The operating handle plugs into this shaft and winds a switch mechanism through 120°. Measure from the shaft's rear end, forwards:

- 2.6 to 27.6: a crank's bush, bore 18, turns on the shaft
- 28 to 85.6: a cam's steel hub, bore 18, turns on the shaft
- 85.8 to 93.8: a driver plate, bore 22 with a 3.5 × 45° chamfer round its rear edge, is fixed to it and takes the torque
- 94 to 102: front bearing, bore 25.05
- the front end may reach 125

The handle's nose is 16 across with a 6 × 26 cross pin, 12 from its tip. It goes in by hand with the pin upright, and must find a positive stop.

Torque is 110 Nm in use, and 225 Nm when someone leans on a blocked handle. Indoors, greased, 800 a year.

Two pieces run on this shaft and a loose pin drives it, so it needs a hard skin over a tough core. I turn it from 16MnCr5, weld the driver on in its chamfer, dress the weld flush because the hub runs 0.2 behind it, case-harden both together and then grind the journals.

The diameters step up towards the front, 17.95, 21.95 and 24.95, so crank, hub and driver slide on from the rear. The bearing goes on over the front end. Blocked, the driver's seat sees 16 × 225 Nm / (π × 21.95³) = 108 MPa in shear. The shoulders have 0.6 blends so that quenching does not crack them.

The front end has a 16.5 bore, 24 deep, and a cross slot 6.5 wide and 10 deep. The pin lands on the slot's floor with the nose 19 in, so the bore's end never stops it. The slot's two walls carry about 11 kN each at the blocked torque, which is the main reason for the hard case.

The part in OpenSCAD (millimetres):

```openscad
// Charging shaft. Its shoulders are blended, so that the quench does not crack them.

$fn = 96;
eps = 0.01;

POINT_ANGLE = 140;
REAR_PLATE_Y = 46;
JOURNAL = 24.95;
CRANK_T = 8;
CHARGING_SHAFT_L = 125;
SLEEVE_Y = REAR_PLATE_Y - 1;
SHOULDER_BLEND = 0.6;
HUB_BORE = 18;
DRIVER_SEAT = 22;
SOCKET_BORE = [16.5, 24];
SOCKET_SLOT = [6.5, 10];
SLOT_CORNER = 1;
DRIVER_Y = -40.8;
LEAD = 0.5;

hub_r = (HUB_BORE - 0.05) / 2;
seat_r = (DRIVER_SEAT - 0.05) / 2;
journal_r = JOURNAL / 2;
seat_z = SLEEVE_Y - DRIVER_Y + 1;
journal_z = seat_z + CRANK_T;

// The arc in the inner corner under a shoulder, from the smaller diameter outwards.
function shoulder(r, z, blend = SHOULDER_BLEND) =
    [for (a = [180 : -7.5 : 90]) [r + blend + blend * cos(a), z - blend + blend * sin(a)]];

// The profile of the stepped shaft, with a chamfer at each end.
profile = concat(
    [[0, 0], [hub_r - LEAD, 0], [hub_r, LEAD]],
    shoulder(hub_r, seat_z),
    [[seat_r, seat_z]],
    shoulder(seat_r, journal_z),
    [
        [journal_r, journal_z],
        [journal_r, CHARGING_SHAFT_L - LEAD],
        [journal_r - LEAD, CHARGING_SHAFT_L],
        [0, CHARGING_SHAFT_L]
    ]
);

module pane(size, radius) {
    offset(r = radius) offset(delta = -radius) square(size);
}

// Ends in the drill's point, under the origin.
module blind_hole(d, depth) {
    rotate_extrude()
        polygon([
            [0, eps],
            [d / 2, eps],
            [d / 2, -depth],
            [0, -depth - d / 2 / tan(POINT_ANGLE / 2)]
        ]);
}

// A bore for the lever's nose and slots for its cross pin.
module lever_socket(end, angles) {
    translate([0, 0, end]) blind_hole(SOCKET_BORE[0], SOCKET_BORE[1]);
    for (angle = angles)
        rotate([0, 0, angle])
            translate([0, 0, end - SOCKET_SLOT[1]])
                rotate([90, 0, 0])
                    linear_extrude(height = 2 * JOURNAL, center = true)
                        translate([-SOCKET_SLOT[0] / 2, 0])
                            pane([SOCKET_SLOT[0], SOCKET_SLOT[1] + 5], SLOT_CORNER);
}

difference() {
    rotate_extrude() polygon(profile);
    lever_socket(CHARGING_SHAFT_L, [0]);
}
```
